Design the plate that joins a grapple's coupler plates to its slewing ring; 100 a year, outdoors. Datum: turning axis, top face, y to the rear.

On top stand two 20 mm hook plates, inner faces at x = ±128, from y = −148 to 186, with a front wall from y = −173 and a rear wall from y = 170. Underneath sit a ring seat of 346 mm and a guard of 356 mm outside diameter.

An SAE A motor stands at y = 76: pilot 82.55, two M12 × 30 screws 106.4 apart through its 14 mm flange and 2 mm washers. Its 66.4 mm pinion is already on when it is lowered in. A 40 mm shaft turns on the axis. Two M8 screws at (±31, −17) stop a housing from turning.

Below, gear teeth at radius 102 to 110 need grease from outside, and M10 cap screws on radius 121 must be reachable one at a time. Rain must drain clear of the gear. Tilting load: 14 kN m.

The plate is welded on both faces and carries threads, so I use S355, laser-cut. Welding will pull it, so the motor pilot and the screw threads are cut afterwards from the underside, true to the ring seat.

Fifteen millimetres gives the M12 screws 14 mm of thread. The outline is 326 × 371 mm, with sides bulging to 184 mm from the axis, 6 mm outside the guard, for its weld. The pinion passes through the pilot bore, and the shaft has a 44 mm hole.

Grease enters at the rear edge through a 7 mm drilling, 98 mm long at mid-thickness, with 4 mm of steel above and below. It drops through a 4 mm outlet at radius 105.5, over the teeth. An M22 plug hole on radius 121 passes the 16 mm screw heads; the ring is turned to bring each one under it. Two 10 mm drains lie between the hook plates but outside the guard, so water misses the gear.

CAD program (CadQuery, mm):

```python
"""Head base. z = 0 is its top."""

from math import acos, atan2, copysign, cos, degrees, hypot, radians, sin
import cadquery as cq


def polar(radius, angle, about=(0, 0)):
    return about[0] + radius * cos(radians(angle)), about[1] + radius * sin(radians(angle))


def bulge_tangent(y):
    """Where the line from the right-hand corner at y touches the bulge."""
    dx = BASE_X - (BULGE_X - BULGE_R)
    angle = atan2(y, dx) - copysign(acos(BULGE_R / hypot(dx, y)), y)
    return polar(BULGE_R, degrees(angle), (BULGE_X - BULGE_R, 0))


def drilled(d, depth, tap, tap_depth):
    """A blind hole down from z = 0, with its drill point and its thread at the major diameter."""
    return (
        cq.Workplane("XZ")
        .polyline([(0, 0), (tap / 2, 0), (tap / 2, -tap_depth), (d / 2, -tap_depth), (d / 2, -depth), (0, -depth - 0.3 * d)])
        .close()
        .revolve(360, (0, 0, 0), (0, 1, 0))
    )


M8 = (8, 1.25, 6.8)
M12 = (12, 1.75, 10.2)
M8X1 = (8, 1, 7)  # grease nipples, DIN 71412
M22X15 = (22, 1.5, 20.5)  # screw plug, DIN 908
GREASE_D = 4
NIPPLE_DEPTH = 8
INNER_BOLT_R = 121
PLUG_AT = polar(INNER_BOLT_R, 43)
TEETH_GREASE_AT = (48, 94)
BASE_DRAINS = [(s * 112, 152) for s in (-1, 1)]
DRAIN_D = 10
MODULE = 4
PINION_TEETH = 14
RING_TEETH = 52
MOTOR_Y = MODULE * (RING_TEETH - PINION_TEETH) / 2
MOTOR_PILOT_D = 82.55
MOTOR_BOLT_X = 53.2
SWIVEL_D = 40
TORQUE_SCREWS = [(s * 31, -17) for s in (-1, 1)]
BASE_T = 15
BASE_X, BASE_FRONT, BASE_BACK, BULGE_X, BULGE_R = 163, -181, 190, 184, 600
MOTOR_BOLTS = [(s * MOTOR_BOLT_X, MOTOR_Y) for s in (-1, 1)]
SWIVEL_HOLE_D = SWIVEL_D + 4
TEETH_NIPPLE = (TEETH_GREASE_AT[0], BASE_BACK, -BASE_T / 2)
TEETH_OUTLET, TEETH_WAY_L = (*TEETH_GREASE_AT, -BASE_T), BASE_BACK - TEETH_GREASE_AT[1] + GREASE_D / 2

front_x, front_y = bulge_tangent(BASE_FRONT)
back_x, back_y = bulge_tangent(BASE_BACK)

base = (
    cq.Workplane("XY")
    .moveTo(BASE_X, BASE_FRONT)
    .lineTo(front_x, front_y)
    .threePointArc((BULGE_X, 0), (back_x, back_y))
    .lineTo(BASE_X, BASE_BACK)
    .lineTo(-BASE_X, BASE_BACK)
    .lineTo(-back_x, back_y)
    .threePointArc((-BULGE_X, 0), (-front_x, front_y))
    .lineTo(-BASE_X, BASE_FRONT)
    .close()
    .extrude(-BASE_T)
)
for d, places in ((SWIVEL_HOLE_D, [(0, 0)]), (MOTOR_PILOT_D, [(0, MOTOR_Y)]), (M12[0], MOTOR_BOLTS), (M8[0], TORQUE_SCREWS), (M22X15[0], [PLUG_AT]), (DRAIN_D, BASE_DRAINS)):
    base = base.cut(cq.Workplane("XY").pushPoints(places).circle(d / 2).extrude(-BASE_T))

teeth_way = (
    drilled(M8X1[2], TEETH_WAY_L, M8X1[0], NIPPLE_DEPTH)
    .rotate((0, 0, 0), (1, 0, 0), -90)
    .translate(TEETH_NIPPLE)
)
teeth_outlet = cq.Workplane("XY", origin=TEETH_OUTLET).circle(GREASE_D / 2).extrude(BASE_T / 2)

result = base.cut(teeth_way).cut(teeth_outlet)
```
